The right foot of an exoskeleton's wearer stands on this piece inside an ordinary shoe, whose insole is taken out. It covers a steel sole that carries the frame's load. Datum: under the ankle axis, on the shoe's inner sole; sizes in mm, outward from the foot's middle.

- Shoe inside: 280 long, 78 wide at the heel, 102 at the ball. It bends at the ball, from about 90 ahead.
- Steel sole: 5 thick, lying on the shoe, from 44 behind to 90 ahead and from 28 inward to 22.5 outward.
- Its upright rises at the outer edge, from 34 behind to 24 ahead, leaning outward by 20 degrees. The bend has an inner radius of 10; without it the inner face of the upright would meet the top of the sole 30.5 outward. At its foot it flares forward, to 66 ahead.
- The steel has three 4.1 holes (forward, outward): (−26, 9), (−32, −13), (37, 4).
- Wearer: 100 kg, without feeling in the foot. The heel must not wander sideways.
- Damp and sweat. 100 a year.

The foot needs a smooth, shaped bed with no steel edge under it, and the toe must bend with the shoe. At 100 a year I sinter it from PA12, which gives free curves without a tool and is tough enough to flex.

It is 250 long, 70 wide at the heel and 92 at the ball. From 38 behind to 20 ahead the inner side stands 34 inward and the outer one 36 outward. With the upright beside it, plate and steel are then 78 wide at the top of the sides, just the width of the shoe's heel, and about 2 stay free between plate and upright. With 36 inward and 34 outward they would be 80 wide and not fit. Higher up the steel leans on outward, so the shoe also needs a soft upper there. Over the steel it is 8 thick: the steel lies in a bed 5 deep with 0.3 of play at heel and toe, and 3 of nylon covers it. From about 34 behind to 50 ahead the steel's inner edge lies outside the bed, under the raised side. Ahead of the steel the plate thins to 3 and its tip springs up by about 12, so it bends where the shoe does.

A heel cup with sides up to 22 high keeps the heel in place. The outer side stands whole between foot and upright; only its underside is cut away, from about 30 to 66 ahead, where the steel flares. Three copper rivets hold plate and steel together; their heads sit in recesses, two flush with the surface and the one 13 inward about 1 under it.

A square rim would have sharp edges all round, at heel cup and sides and also at ball and toes, where the foot can lie across them. They can wound a foot that doesn't feel them, so the rim needs a radius of at least 1. Its walls are 3 thick and end in a half round of 1.5.

That leaves an edge in three places: at the heel's end, from 67 behind; round the toe, from 140 ahead, where the plate is cut to its outline; and on the outer rim about 30 ahead, where the room for the steel nicks it. There the edges are rounded by 1 by hand after sintering, and checked with a radius gauge. At the very back this takes about 2 off the rim's height. The upper edges of the three rivet recesses are rounded by 1 in the same way, before riveting: at the one 13 inward the edge stands up to 2.6 above the rivet's head, under the heel.

The model, in CadQuery:

```python
"""Right footplate. X forward, Y up, Z outward; the origin is on the ankle axis, 80 above the brief's datum and 57 outward from the foot's middle."""

import math
import cadquery as cq

FORK_MID = -6.5
STIRRUP_T = 5
SOLE_Y, STIRRUP_BEND, STIRRUP_KINK, STIRRUP_LEAN = -80, 10, -27, 20  # the steel's upright leans in under the ankle bone, to take less room in the shoe's heel
STEEL_HEEL, STEEL_TOE, STEEL_OUTER, STEEL_INNER, STEEL_PLAY = -44, 90, 22.5, -28, 0.3  # the flat steel sole ends behind the ball of the foot, where the shoe bends
STIRRUP_FOOT = (-34, 24)
FLANGE_BED = [(66, 6), (50, 9.5, 20), (38, 17, 20), (27, 40)]  # forward and up: the room that the footplate leaves it
FOOT_T = 3
FOOT_Z = -57
FOOT_FULLNESS = 3.4
RIVET_D = 4
RIVET_GRIP = 7
RIVET_HEAD = (8, 1)
RIVETS = [(-26, 9), (-32, -13), (37, 4)]
FOOT_ROWS = [(-79, 28, 8, 9, 0.5, 0.5, 6), (-75, 15, 19, 20, 6, 6, 13), (-67, 5, 27, 29, 18, 18, 10), (-54, 0.5, 32, 34, 22, 22, 8), (-38, 0, 36, 34, 19, 20, 8), (-20, 0, 36, 34, 19, 20, 8), (0, 0, 36, 34, 19, 21, 8), (20, 0, 36, 34, 19, 21, 8),
             (40, 0, 40, 39, 15, 17, 8), (60, 0, 46, 42, 7, 9, 8), (80, 0, 49, 43, 2, 3, 8), (100, 0, 49, 43, 0.5, 1, 7.5), (120, 1.5, 48, 42, 0.5, 0.5, 5.5), (140, 5, 44, 39, 0.5, 0.5, 3.5),
             (160, 9.5, 36, 33, 0.5, 0.5, 3), (176, 13, 26, 25, 0.5, 0.5, 3)]  # x, height of the underside, width of the outer and of the inner side, rise of the outer and of the inner side, thickness; the toe springs 12


def sin(a):
    return math.sin(math.radians(a))


def cos(a):
    return math.cos(math.radians(a))


def tan(a):
    return math.tan(math.radians(a))


def outline(plane, corners):
    """A closed outline on a plane, through corners (x, y) or (x, y, radius)."""
    ends = []
    for before, here, after in zip([corners[-1], *corners], corners, [*corners[1:], corners[0]]):
        p = cq.Vector(*here[:2])
        a, b = (cq.Vector(*before[:2]) - p).normalized(), (cq.Vector(*after[:2]) - p).normalized()
        r, half = here[2] if len(here) > 2 else 0, math.degrees(a.getAngle(b)) / 2
        ends.append((p + a * (r / tan(half)), p + (a + b).normalized() * (r / sin(half) - r), p + b * (r / tan(half))))
    drawn = cq.Workplane(plane).moveTo(ends[0][2].x, ends[0][2].y)
    for start, middle, end in [*ends[1:], ends[0]]:
        drawn = drawn.lineTo(start.x, start.y)
        if (end - start).Length > 1e-6:
            drawn = drawn.threePointArc((middle.x, middle.y), (end.x, end.y))
    return drawn.close()


def grown(corners, by):
    """The corners (x, y, radius) of a convex outline, moved out."""
    out = []
    for before, here, after in zip([corners[-1], *corners], corners, [*corners[1:], corners[0]]):
        p = cq.Vector(*here[:2])
        a, b = (cq.Vector(*before[:2]) - p).normalized(), (cq.Vector(*after[:2]) - p).normalized()
        q = p - (a + b).normalized() * (by / math.sin(a.getAngle(b) / 2))
        out.append((q.x, q.y, here[2] + by))
    return out


def half_round(a, b):
    """The rounded end of a wall, from skin to skin, in a section across X."""
    across = b - a
    return cq.Edge.makeThreePointArc(a, (a + b) * 0.5 + cq.Vector(0, -across.z, across.y) * 0.5, b)


FOOT_Y = SOLE_Y + STIRRUP_T


def steel_sole():
    """Corners (x, z, radius) from the footplate's middle, from the heel round the inner side to the toe's outer corner."""
    return [(STEEL_HEEL, 12, 10), (STEEL_HEEL, -18, 10), (-10, STEEL_INNER, 40), (50, STEEL_INNER, 40), (STEEL_TOE, -18, 10), (STEEL_TOE, STEEL_OUTER, 10)]


FOOT_PLAN = [(-90, 62), (116, 62, 60), (171, 20, 36), (171, -26, 36), (120, -56, 60), (-90, -56)]  # rounds the toe: forward, and outward from its middle


def make_right_footplate():
    """It lies in the shoe in place of the insole, 8 thick with the steel let into it: heel cup, raised sides and a thin, springy toe."""
    sections = []
    for x, under, *sides, thick in FOOT_ROWS:
        skins = [], []
        for u in (-1, -0.88, -0.72, -0.5, -0.25, 0, 0.25, 0.5, 0.72, 0.88, 1):
            width, rise = sides[u < 0::2]
            slope, share = math.degrees(math.atan2(FOOT_FULLNESS * rise, width)), abs(u) ** FOOT_FULLNESS
            width, rise = width - FOOT_T / 2 * (1 - sin(slope)), rise - FOOT_T / 2 * (1 - cos(slope))  # the rim's half round makes up the rest
            skins[0].append(cq.Vector(x, SOLE_Y + under + (thick + rise - FOOT_T * cos(slope)) * share, FOOT_Z + u * width))
            skins[1].append(cq.Vector(x, SOLE_Y + under + thick + rise * share, FOOT_Z + u * (width - FOOT_T * sin(slope))))
        sections.append(cq.Wire.assembleEdges([cq.Edge.makeSpline(skins[0]), half_round(skins[0][-1], skins[1][-1]), cq.Edge.makeSpline(skins[1][::-1]), half_round(skins[1][0], skins[0][0])]))
    floor = cq.Plane((0, SOLE_Y - 1, FOOT_Z), (1, 0, 0), (0, -1, 0))
    heel = FORK_MID - STIRRUP_T / 2 - (STIRRUP_KINK - FOOT_Y) * tan(STIRRUP_LEAN) - FOOT_Z - STEEL_PLAY  # where the faces of sole and upright meet

    plate = cq.Workplane(obj=cq.Solid.makeLoft(sections))
    plate = plate.intersect(outline(floor, FOOT_PLAN).extrude(-45))  # the edges that this leaves at the toe are rounded by 1 by hand, as are those at the heel's end and where the steel's room nicks the rim

    # the bed of the steel sole
    bed = grown([(STEEL_HEEL, 34, 1), *steel_sole()[1:], (STEEL_TOE - 16, STEEL_OUTER + 3 * STEEL_PLAY, 1), (FLANGE_BED[0][0], 34, 1)], STEEL_PLAY)
    plate = plate.cut(outline(floor, bed).extrude(-STIRRUP_T - 1))

    # and of its flange, from the side and from the front
    side = outline(
        cq.Plane((0, SOLE_Y, FOOT_Z), (1, 0, 0), (0, 0, 1)),
        [(STIRRUP_FOOT[0] - 2, -1), (FLANGE_BED[0][0], -1), *FLANGE_BED, (STIRRUP_FOOT[0] - 2, FLANGE_BED[-1][1])],
    ).extrude(60)
    front = outline(
        cq.Plane((STEEL_TOE, SOLE_Y, FOOT_Z), (0, 0, 1), (-1, 0, 0)),
        [(0, -1), (60, -1), (60, 40), (heel + (40 - STIRRUP_T) * tan(STIRRUP_LEAN), 40), (heel, STIRRUP_T, STIRRUP_BEND + 3), (0, STIRRUP_T)],
    ).extrude(STEEL_TOE - STEEL_HEEL)
    plate = plate.cut(side.intersect(front))

    rivet_top = cq.Plane((0, SOLE_Y + RIVET_GRIP + 6, FOOT_Z), (1, 0, 0), (0, -1, 0))
    heads = cq.Workplane(rivet_top).pushPoints(RIVETS).circle((RIVET_HEAD[0] + 0.8) / 2).extrude(6)  # its upper edge is rounded by 1 by hand, before riveting
    shanks = cq.Workplane(rivet_top).pushPoints(RIVETS).circle((RIVET_D + 0.2) / 2).extrude(14)
    return plate.cut(heads).cut(shanks)


result = make_right_footplate()
```
